A drone's camera frame swings sideways on one pivot, and this is the fixed half of it. Measure heights from the roll axis and depths forward from the inner face of the frame's rear plate.

The frame is two plates, 16 mm apart, clamped on a brass sleeve 4.94 in diameter that turns with them. Your piece hangs in that gap from a flat plate, 2 mm thick, whose underside is 12.5 above the axis. M2 x 8 screws come down through it at 4.5 either side of the centre, depth 10.5.

A lever on the rear plate has a nut in the gap, 9 above the axis and 4 across flats. The nut and its screw end reach to depth 4.2 and swing 26.5 degrees each way. The pivot carries up to 30 N, runs dry, and sees dust and dew. We make 800 drones a year.

The sleeve turns without grease in dust and dew, so the block is acetal, which runs dry on brass. A milled block suits it, with the pivot reamed to 5 mm for 0.06 of play. It is 15.6 long, leaving 0.4 in the gap, and the bore uses all of that: 30 N over 5 x 15.6 mm is only 0.4 MPa.

The lever's nut would strike a plain block. A rebate 5 deep, from 5 mm above the axis upward, clears it. At full swing the nut's lowest corner is still about 5.7 above the axis, and the screw's end stays 1 mm off the rebate's wall.

What is left at the top is 10.6 deep and 14 wide, and the two M2 holes stand in its middle. They are tapped 6.8 deep for the 6 mm of screw that enters, and end clear of the pivot bore. Below the axis the block reaches 5 mm, with rounded corners.

The part in CadQuery (millimetres):

```python
"""Roll hanger. The roll axis is z and y is up; z = 0 is the block's back face, 0.2 forward of the rear plate's inner face. The rebate clears the lever's nut."""

import cadquery as cq

M2_CORE = 1.6
LONG_THREAD = (6.8, 8)
ARM = 10
ARM_Z = 178
PLATE_T = 1.6
ARM_UNDER = ARM_Z - ARM / 2
HUB_UNDER = ARM_UNDER - PLATE_T
STANDOFF_L = 20
BAY_TOP = HUB_UNDER - STANDOFF_L
BAY_T = 1.5
BAY_UNDER = BAY_TOP - BAY_T
ROLL_DROP = 12.5
BASE_T = 2
DAMPER_H = 8
MOUNT_Z = BAY_UNDER - DAMPER_H - BASE_T
ROLL_Z = MOUNT_Z - ROLL_DROP
BRIDGE_GAP = 16
PIVOT_D = 5
HANGER_W, HANGER_L, HANGER_UNDER, HANGER_BOLT, REBATE, REBATE_FROM = 14, BRIDGE_GAP - 0.4, 5, 4.5, 5, 5


def blind_hole(size, core, size_depth, depth):
    """Drilled with a 118 degree point, then tapped or reamed to its size, from y = 0 downward."""
    return (
        cq.Workplane("XY")
        .polyline([(0, 0), (size / 2, 0), (size / 2, -size_depth), (core / 2, -size_depth), (core / 2, -depth), (0, -depth - 0.3 * core)])
        .close()
        .revolve(360, (0, 0, 0), (0, 1, 0))
    )


top = MOUNT_Z - ROLL_Z
hanger = (
    cq.Workplane("XY")
    .center(0, (top - HANGER_UNDER) / 2)
    .rect(HANGER_W, top + HANGER_UNDER)
    .extrude(HANGER_L)
    .edges("|Z and <Y")
    .fillet(5)
)
rebate = cq.Workplane("XY").box(HANGER_W, top, REBATE, centered=(True, False, False)).translate((0, REBATE_FROM, 0))
pivot = cq.Workplane("XY").circle(PIVOT_D / 2).extrude(HANGER_L)
hanger = hanger.cut(rebate).cut(pivot)
for side in (-1, 1):
    hanger = hanger.cut(blind_hole(2, M2_CORE, *LONG_THREAD).translate((side * HANGER_BOLT, top, (HANGER_L + REBATE) / 2)))

result = hanger
```
